A small aircraft's V-tail needs its fixed upper part: a hub round a boom socket that is 19.5 mm across, has a fin 1.4 mm thick above and below, 26.8 mm over both, and enters 36 mm from y 620 at z 47 (y aft, z up from the ground), and two panels that rise at 35° from the middle plane at z 42 and take 8 N of air load each. Measured along a panel from the middle plane, a movable surface hinges on a line that starts 30.5 mm out at y 720 and sweeps back 12.4°, with 2.5 mm pins 40 and 150 mm along it and a 24 x 8 x 21 mm servo at its inner end. A separate keel closes the hub from below after servos and leads are in, meeting the panels' middle planes out to 21 mm, and further out under the servos; low mass this far aft matters, and 3,000 are built yearly.

Every gram here needs more ballast in front, so the tail is bead foam, with the hub hollowed to 3.8 mm walls. Both panels are moulded with the hub as one piece, which fixes their angle for good. At its front end the hub reaches from z 30.5 to 63.5, which leaves 3 mm of foam beyond each of the socket's fins, as much as beads need to fill; from z 32 to 62 it would leave only 1.5 mm. The keel's designer is asked to draw the hub's lower side to the same section.

The panels stay solid, as they are only 12 mm thick at the root and about 7 mm near the tip. Their chord, with the movable surface, falls from 126 to 75 mm. Foam alone would bend too easily, so each panel has a groove underneath for a 3 mm carbon rod, 183 mm long, whose root is glued into a joiner in the hub. The keel's foam alone would shut in only 12 mm of the root, and 8 N acting 80 mm further out would press it with 4 × 640 / (12² × 3) = 5.9 MPa, where bead foam gives way below 1 MPa.

The joiner is of glass-filled nylon, 29 mm wide, 11 mm thick and 13 mm high, and its seat lies just behind the boom socket. It holds 7.5 mm of each rod and ends 4 mm further in than the keel; a wider one would leave the keel's edge less than 3 mm of foam. With no help from the foam, the load then gives 8 × 84 / 2.65 mm³ = 254 MPa in the rod and presses the nylon with 4 × 672 / (7.5² × 3) = 16 MPa, where it bears over 50 MPa. The joiner leads the bending from one panel across to the other, and what they don't balance into the boom socket, to whose end it is glued. Cored to 2 mm walls, it adds under 4 g. The socket's designer is asked for this joiner, with a notch for the leads in its underside, 12 mm wide and 5 mm deep, and the keel's designer for the lower part of its seat.

Grooves, servo pockets and the seats of socket and joiner all open downwards, so everything drops in before the keel goes on, the rods already glued into their joiner. A blister gives each servo cover. The hinge pins' holes lie along the panels and are drilled after moulding.

CAD program (FreeCAD, mm):

```python
"""Tail."""

import math
import FreeCAD as App
import Part
from FreeCAD import Vector

pod_wall = 3.8
edge_t = 3  # the thinnest trailing edge that bead foam fills
hinge_gap = 1.7
servo_size, servo_end = (18, 24, 8), 4  # a 24 x 8 x 21 wing servo: along its shaft without the spline, long, thick
arm_xs = (0.5, 9)
arm_hub = 9
hinge_d = 2.5
hinge_l = 12
boom_z = 47
socket_l = 36
fin_rs = (13.4, 11.8)
fin_t = 1.4
hub_rows = [(620, 15, 30.5, 63.5), (640, 20, 24, 66), (680, 22, 20, 68), (720, 21, 24, 65), (752, 15, 33, 57), (772, 7, 39, 51)]  # y, half width, z, z; the first leaves 3 mm of foam beyond the socket's fins
blister_rows, blister_s = [(645, 8, -3, 3), (675, 18, -8, 8), (700, 24, -10, 10), (728, 23, -10, 10), (755, 12, -2, 2)], 18
dihedral, panel_z = 35, 42
keel_s, keel_ears, hub_hollow_ys = 21, (687, 729), (670, 745)
panel_rows = [(10, 623, 749, 12), (60, 648, 759, 10.7), (140, 688, 776, 8.5), (186, 711, 786, 7.2), (200, 720, 789, 6.6), (209, 734, 790, 5.6), (215, 755, 789, 4.6), (217, 770, 786, 4)]
ruddervator_root, ruddervator_sweep, ruddervator_hinges = (30.5, 720), 12.4, (40, 150)
stay_d, stay_ends = 3, ((10, 660), (180, 728))
joiner_size, joiner_z = (29, 11, 13), 43  # holds the stays' roots: across, along the boom, high; its underside
panel_frame = App.Placement(Vector(0, 0, panel_z), App.Rotation(Vector(0, 1, 0), -dihedral))
ruddervator_hinge = App.Placement(Vector(*ruddervator_root, 0), App.Rotation(Vector(0, 0, 1), ruddervator_sweep))
ruddervator_frame = panel_frame * ruddervator_hinge


def brick(xs, ys, zs):
    return Part.makeBox(xs[1] - xs[0], ys[1] - ys[0], zs[1] - zs[0], Vector(xs[0], ys[0], zs[0]))


def prism(points, start, end):
    outline = [Vector(x, y, start) for x, y in points]
    return Part.Face(Part.makePolygon(outline + outline[:1])).extrude(Vector(0, 0, end - start))


def drilling(at, along, d, depth):
    """A drilled hole, with its point beyond that depth."""
    shank = Part.makeCylinder(d / 2, depth + 2, at - along * 2, along)
    return shank.fuse(Part.makeCone(d / 2, 0, 0.3 * d, at + along * depth, along))


def row_at(rows, s):
    """The row at s, on curves that pass through the given rows and never overshoot them."""
    rates = [[(v - u) / (b[0] - a[0]) for u, v in zip(a, b)] for a, b in zip(rows, rows[1:])]
    slopes = [rates[0], *([2 * p * q / (p + q) if p * q > 0 else 0 for p, q in zip(a, b)] for a, b in zip(rates, rates[1:])), rates[-1]]
    k = max(0, min(len(rows) - 2, sum(r[0] <= s for r in rows) - 1))
    h = rows[k + 1][0] - rows[k][0]
    t = (s - rows[k][0]) / h
    return [(1 + 2 * t) * (1 - t) ** 2 * a + t * (1 - t) ** 2 * h * p + t * t * (3 - 2 * t) * b + t * t * (t - 1) * h * q
            for a, b, p, q in zip(rows[k], rows[k + 1], slopes[k], slopes[k + 1])]


def lofted(section, rows, count=18):
    """A smooth solid through sections at even steps along the rows."""
    run = [0]
    for a, b in zip(rows, rows[1:]):
        run.append(run[-1] + math.hypot(b[0] - a[0], max(abs(v - u) for u, v in zip(a[1:], b[1:])) / 2))
    rows = [(s, *row) for s, row in zip(run, rows)]
    sections = [section(*row_at(rows, run[-1] * k / (count - 1))[1:]) for k in range(count)]
    return Part.makeLoft(sections, True, False, False, 8)


def foil_point(u, face, x, lead, trail, thick):
    """On the upper (1) or lower (-1) face of a NACA four-digit section with a blunt tail, at the share u of its chord."""
    half = 5 * (thick - 0.3 * edge_t) * (0.2969 * u ** 0.5 - 0.126 * u - 0.3516 * u ** 2 + 0.2843 * u ** 3 - 0.1036 * u ** 4) + edge_t / 2 * u
    return Vector(x, lead + (trail - lead) * u, face * half)


def foil(*row):
    points = [foil_point((k / 10) ** 2, math.copysign(1, k), *row) for k in range(-10, 11)]
    curve = Part.BSplineCurve()
    curve.interpolate(Points=points, Parameters=[float(k) for k in range(21)])
    return Part.Wire([curve.toShape(), Part.makeLine(points[-1], points[0])])


def egg(y, half, low, high):
    edges = []
    for s, a, b in ((1, high, low), (-1, low, high)):
        curve = Part.BezierCurve()
        curve.setPoles([Vector(0, y, a), Vector(s * half * 4 / 3, y, a), Vector(s * half * 4 / 3, y, b), Vector(0, y, b)])
        edges.append(curve.toShape())
    return Part.Wire(edges)


def shadow(block, depth):
    """All that lies straight under the flat faces of a block."""
    return [face.extrude(Vector(0, 0, -depth)) for face in block.Faces if face.CenterOfMass.z < block.CenterOfMass.z]


def both(shape):
    return [shape, Part.Compound([shape]).mirror(Vector(0, 0, 0), Vector(1, 0, 0))]


def socket_fins(length, play=0):
    """The two fins that key a socket in its foam and spread its load; the hub's front end is at z = 0."""
    sections = []
    for z, r, t in [(0, fin_rs[0], fin_t), (-length, fin_rs[1], fin_t - 0.018 * length)]:
        x, y = r + play / 2, (t + play) / 2
        sections.append(Part.makePolygon([Vector(-x, -y, z), Vector(x, -y, z), Vector(x, y, z), Vector(-x, y, z), Vector(-x, -y, z)]))
    return Part.makeLoft(sections, True, True)


tail_socket = App.Placement(Vector(0, hub_rows[0][0], boom_z), App.Rotation(Vector(1, 0, 0), 90) * App.Rotation(Vector(0, 0, 1), 90))


def socket_seat(place, length):
    bore = Part.makeCone(19.5 / 2, (19.46 - 0.021 * length) / 2, length + 1, Vector(0, 0, 1), Vector(0, 0, -1))
    return [room.transformed(place.toMatrix()) for room in (bore, socket_fins(length, 0.1))]


def surface_bay(length):
    """The room that a control surface swings in, in its hinge's frame."""
    hub = arm_hub / 2 + 0.7
    return prism([(0, -hub), (arm_xs[1] + 0.6, -hub), (arm_xs[1] + 0.6, -hinge_gap), (length, -hinge_gap), (length, 70), (0, 70)], -16, 16)


def servo_room():
    deep, long, thick = servo_size
    room = brick((-deep - 0.1, 0.1), (servo_end - long - 0.1, servo_end + 0.1), (-thick / 2, thick / 2))
    return room.transformed(ruddervator_frame.toMatrix())


def panel_skin():
    return lofted(foil, panel_rows, 40)


def tail_skin():
    """Hub, a blister over each servo and both panels, less the ruddervators."""
    skin = lofted(egg, hub_rows)
    panel = panel_skin().transformed(panel_frame.toMatrix())
    blister_frame = panel_frame * App.Placement(Vector(blister_s, 0, 0), App.Rotation())
    blister = lofted(egg, blister_rows).transformed(blister_frame.toMatrix())
    for body in both(panel) + both(blister):
        skin = skin.fuse(body)
    skin = skin.removeSplitter()
    for bay in both(surface_bay(220).transformed(ruddervator_frame.toMatrix())):
        skin = skin.cut(bay)
    return skin


def joiner_seat():
    """For the stays' joiner, which is glued to the socket's end; 3 mm of foam stand between it and the hub's hollow."""
    (wide, long, high), front = joiner_size, hub_rows[0][0] + socket_l
    return brick((-wide / 2 - 0.1, wide / 2 + 0.1), (front - 0.1, front + long), (joiner_z - 0.1, joiner_z + high + 0.1))


def tail_rooms():
    """The seats of socket and joiner, the hub's hollow, the ways for the leads and the servos' pockets"""
    front, rear = hub_hollow_ys
    hollow = lofted(lambda y, half, low, high: egg(y, half - pod_wall, low + pod_wall, high - pod_wall), hub_rows[1:-1])
    hollow = hollow.common(prism([(s * x, y) for s in (1, -1) for x, y in [(14, front), (14, 695), (16.6, 696), (12.4, 721), (9, rear)][::s]], 10, 80))
    return [*socket_seat(tail_socket, socket_l), joiner_seat(), hollow, brick((-6, 6), (hub_rows[0][0] + socket_l - 0.5, front + 1), (boom_z - 6, boom_z + 5)),
            brick((-20, 20), (690, 698.5), (boom_z + 3, boom_z + 11)), *both(servo_room())]


def keel_side():
    """All below the panels' middle planes, out to where they leave the hub, and further out under the servos."""
    (root_s, root_y), (front, rear) = ruddervator_root, keel_ears
    ear = [(root_s + 0.1 + (root_y - y) * math.tan(math.radians(ruddervator_sweep)), y) for y in keel_ears]
    plan = [(-60, 600), (keel_s, 600), (keel_s, front), *ear, (keel_s, rear), (keel_s - 6, 748), (keel_s - 6, 800), (-60, 800)]
    left, right = both(prism(plan, -70, 0).transformed(panel_frame.toMatrix()).common(brick((0, 150), (600, 800), (-10, 120))))
    return left.fuse(right).removeSplitter()


stay_start, stay_end = [panel_frame.multVec(Vector(*at, -1)) for at in stay_ends]
stay_way = stay_end - stay_start
stay_frame = App.Placement(stay_start, App.Rotation(stay_way, Vector(0, 0, 0), Vector(0, 0, 1), "XZY"))


def stay_grooves():
    """Open straight down in the tail"""
    r, lean, far = stay_d / 2, 12 * stay_way.z / math.hypot(stay_way.x, stay_way.y), stay_way.Length + 0.3
    outline = [Vector(x, -r, z) for x, z in [(-0.3, r), (far, r), (far, -r), (far - lean, -r - 12), (-lean - 0.3, r - 12)]]
    groove = Part.Face(Part.makePolygon(outline + outline[:1])).extrude(Vector(0, 2 * r, 0))
    return both(groove.transformed(stay_frame.toMatrix()))


hinge_way = ruddervator_frame.Rotation.multVec(Vector(0, -1, 0))
tail_holes = [(ruddervator_frame.multVec(Vector(x, -1.5, 0)), hinge_way, hinge_d, hinge_l) for x in ruddervator_hinges]

tail = tail_skin().cut(keel_side())
for room in tail_rooms() + stay_grooves() + [side for way in shadow(servo_room(), 8) for side in both(way)]:
    tail = tail.cut(room)
for hole in tail_holes:
    for side in both(drilling(*hole)):
        tail = tail.cut(side)

result = tail.removeSplitter()
Part.show(result)
```
